Turning a hand lever half round must shut a pump's movable track and keep it shut. Heights count from the pocket's floor. The part turns in a 5.00 mm bore in the floor, 8 mm deep, and in a 5.05 mm bore in a bridge between 12 and 15 mm. The track's tail, up to 11.2 mm high, is to be held 6.5 mm from the axis, and freed by at least 3.7 mm. It pushes back with about 15 N. A fixed rib beside the part, its face 4.9 mm from the axis, should end the turn where the tail's push keeps it shut. The lever, bonded on from 15.5 mm up, has a D-shaped socket 5.15 mm wide and 7.7 mm deep, with its flat 1.9 mm from the axis; the lowest 1.5 mm of the socket is fully round. Someone may push the lever sideways with 50 N at a height of 46.5 mm. Ten a year.

An eccentric with a stem at each end does this in one piece. With a radius of 4.6 mm and a throw of 1.9 mm it reaches 6.5 mm when shut and 2.7 mm when open, a stroke of 3.8 mm. It still surrounds the 4.95 mm stem on its thin side.

The rib stops it 4.9 − 4.6 = 0.3 mm past dead centre, which is 9°. The tail then pushes it against the rib, so it can't open by itself.

Free-cutting brass runs well in aluminium bores. Eccentric and flat are milled on a bar, then both stems are turned in one chucking.

The eccentric is 11.8 mm high, 0.2 mm under the bridge. The lower stem is 5 mm long; the upper one ends at 23 mm, with a flat 7 mm long, 1.8 mm from the axis. A push on the lever bends the stem there with 50 × 30.5 = 1,525 N mm. In the weakest direction that gives about 160 MPa, some half of half-hard brass's yield.

CAD program (build123d, mm):

```python
"""Pump cam."""

from build123d import *

LOW = (Align.CENTER, Align.CENTER, Align.MIN)
CUT = Mode.SUBTRACT
RUNNING = 0.05  # taken off a shaft that slides or turns in a reamed hole
CAM_D = 9.2
CAM_THROW = 1.9
CAM_STEM = 5
CAM_H = 11.8
CAM_BELOW = 5
CAM_ABOVE = 11.2
CAM_FLAT = (1.8, 7)


def slab(xs, ys, zs, mode=Mode.ADD):
    with Locations((sum(xs) / 2, sum(ys) / 2, sum(zs) / 2)):
        Box(xs[1] - xs[0], ys[1] - ys[0], zs[1] - zs[0], mode=mode)


def boss(d, height, places):
    with Locations(*places):
        Cylinder(d / 2, height, align=LOW)


def half_section(*points):
    """The outline of a turned piece, as radius and height."""
    with BuildSketch(Plane.XZ) as section:
        Polygon(*points, align=None)
    return section.sketch


r, top = (CAM_STEM - RUNNING) / 2, CAM_H + CAM_ABOVE
with BuildPart() as cam:
    revolve(half_section((0, -CAM_BELOW), (r - 0.3, -CAM_BELOW), (r, 0.3 - CAM_BELOW), (r, top - 0.3), (r - 0.3, top), (0, top)), Axis.Z)
    boss(CAM_D, CAM_H, [Pos(-CAM_THROW, 0, 0)])
    slab((CAM_FLAT[0], r + 1), (-r, r), (top - CAM_FLAT[1], top), CUT)  # flat for the lever

result = cam.part
```
